This shaft carries and drives the elements of one extruder screw; 80 are needed a year. Zero is the plane where the elements begin. They fill 868 mm forward of it and have hexagonal bores, 10 mm across flats with 0.8 mm corner radii. A left-hand M6 tip with a 14 mm thread clamps them. Behind them sits a shim with an 11.5 mm bore, ground to between 2.2 and 3.8 mm.

From −12 to 0 the shaft turns in a packing with a 17 mm bore. At −70 it butts on the gearbox shaft; a sleeve with an ISO 14 spline, 6 × 11 × 14, covers 24 mm of it, with a 2.5 mm pin 6 mm from the butt, which crosses the shaft midway between teeth. The corners of the elements' bores line up with the spline's teeth. A twin runs 18 mm away. Torque is 44 N m, or 138 N m if this screw alone jams, with 11 kN of thrust toward the gearbox, at up to 300 °C.

The hexagon is the weakest section. At 9.96 mm across flats its torsion modulus is 0.188 × 9.96³ = 186 mm³, so 138 N m gives 740 N/mm². As equivalent stress that is 1,280 N/mm², which calls for hardened 34CrNiMo6 and, at 300 °C, for a jam test. The 0.04 mm of play lets elements slide on, and the corners are cut back to 11.1 mm to clear the rounded bores.

A 16.9 mm journal runs in the packing and leaves 1.1 mm to the twin. Its shoulder at −3 takes the thrust through the shim. The hexagon stops 1.5 mm short of the stack's nominal end, so the tip still clamps the elements with the thinnest shim.

The ends are turned from tempered bar. Hexagon and spline are then milled in one set-up, because their angle to each other times the screw. Hardening and straightening follow.

The model, in CadQuery:

```python
"""Core shaft."""

from math import cos, radians
import cadquery as cq

OUTPUT_END = 378
SPLINE, SPLINE_L = (6, 11, 14, 3), 24  # ISO 14: count, root, outside, width
SPLINE_PLAY = 0.04, 0.1  # off the shaft's root, which centres the sleeve, and off the width of its teeth
SLEEVE_PIN = (2.5, 16)
SLEEVE_PIN_AT = 6
GEAR_X = 522
CASE_L = 316
LANTERN_X = GEAR_X + CASE_L
LANTERN_L = 132
CORE_FLATS = 10
JOURNAL_D = 17
CORE_CORNERS = 11.1
CORE_PLAY = 0.04
SHIM_T, CORE_SHORT = 3, 1.5  # the shim behind each stack is ground at assembly, to between 2.2 and 3.8, until the screws are in register within 0.02
BARREL_X, SEGMENT_L, SEGMENTS = LANTERN_X + LANTERN_L, 124, 7
BARREL_L = SEGMENTS * SEGMENT_L


def level(z):
    return cq.Workplane("XY", origin=(0, 0, z))


def hexagon(flats, z, length):
    """A hexagonal bar with a corner on x."""
    return level(z).polygon(6, flats / cos(radians(30))).extrude(length)


def spline_section(z, root_play=0, flank_play=0):
    count, root, outside, width = SPLINE
    section = level(z).circle((root - root_play) / 2).extrude(SPLINE_L)
    tooth = level(z).rect(2 * outside, width - flank_play).extrude(SPLINE_L)
    for k in range(count // 2):
        section = section.union(tooth.rotate((0, 0, 0), (0, 0, 1), 360 * k / count))
    return section


def make_core_shaft():
    tail = GEAR_X + OUTPUT_END - BARREL_X
    end_r, journal_r, core_r = SPLINE[2] / 2, (JOURNAL_D - 0.1) / 2, (CORE_FLATS - 0.1) / 2
    shoulder = tail + SPLINE_L + 12
    edge = 1
    part = (
        cq.Workplane("XZ")
        .polyline([
            (0, tail),
            (end_r - edge, tail),
            (end_r, tail + edge),
            (end_r, shoulder),
            (journal_r, shoulder + 4),
            (journal_r, -SHIM_T),
            (core_r, -SHIM_T),
            (core_r, -edge),
            (core_r - edge, 0),
            (0, 0),
        ])
        .close()
        .revolve(360, (0, 0, 0), (0, 1, 0))
    )

    core_l = SHIM_T + BARREL_L - CORE_SHORT
    corners = hexagon(CORE_CORNERS, -SHIM_T, core_l).rotate((0, 0, 0), (0, 0, 1), 30)
    part = part.union(hexagon(CORE_FLATS - CORE_PLAY, -SHIM_T, core_l).intersect(corners))

    # The spline on the shaft's end, with the hole for the sleeve's pin.
    blank = level(tail).circle(end_r + 1).extrude(SPLINE_L)
    part = part.cut(blank.cut(spline_section(tail, *SPLINE_PLAY)))
    pin_hole = (
        cq.Workplane("XZ", origin=(0, 0, tail + SLEEVE_PIN_AT))
        .circle(SLEEVE_PIN[0] / 2)
        .extrude(end_r, both=True)
    )
    part = part.cut(pin_hole)

    return part.cut(level(BARREL_L).circle(6 / 2).extrude(-18))


result = make_core_shaft()
```
